- The soft handhold on a cooler's folding handle.
- Datum: the middle of the handle's top bar, a powder-coated tube of 14.3 mm diameter. It is straight for 144 mm either way, then bends down.
- It has to be put on from the end of a leg, past bends of 36 mm radius, and must then neither turn nor slide.
- One hand, perhaps wet or gloved, lifts 250 N, and up to 500 N in a snatch.
- As the handle folds, the lid's edge passes 30 mm from the tube's centre.
- Salt water, sun cream, strong sun.
- 5,000 a year.

Getting past the bends rules out a stiff sleeve, so this is NBR foam rubber, cured in a mould round a mandrel and then slid off it. The bore is 13 mm on a 14.3 mm tube. That 10% stretch grips the bar with no glue, and air and soap help the grip on.

The outside is 26 mm, which spreads the load better than the bare tube and clears the lid's edge by about 17 mm. At 221 mm long it takes a gloved hand anywhere along it and still ends well before the bends.

Thirteen round grooves, 2 mm deep, leave fourteen ribs for wet fingers. Under the grooves 4.5 mm of foam remains. The end edges are rounded to 2 mm.

The model, in OpenSCAD:

```openscad
// Grip.

$fn = 96;

GRIP_L = 221;
GRIP_D = 26;
GRIP_RIBS = 14;
RIB_GROOVE_R = 2.5;
RIB_DEPTH = 2;
GRIP_BORE = 13;
GRIP_END_R = 2;
GROOVES = [for (k = [1 : GRIP_RIBS - 1]) GRIP_L * (k / GRIP_RIBS - 0.5)];

eps = 0.01;

module grooves() {
    for (z = GROOVES)
        translate([GRIP_D / 2 - RIB_DEPTH + RIB_GROOVE_R, z])
            circle(r = RIB_GROOVE_R);
}

module body() {
    offset(r = GRIP_END_R)
        offset(delta = -GRIP_END_R)
            square([GRIP_D, GRIP_L], center = true);
}

// Everything from the far side of the axis out to the bore wall
module bore() {
    translate([-GRIP_D / 2 - eps, -GRIP_L / 2 - eps])
        square([GRIP_D / 2 + eps + GRIP_BORE / 2, GRIP_L + 2 * eps]);
}

rotate_extrude()
    difference() {
        body();
        grooves();
        bore();
    }
```
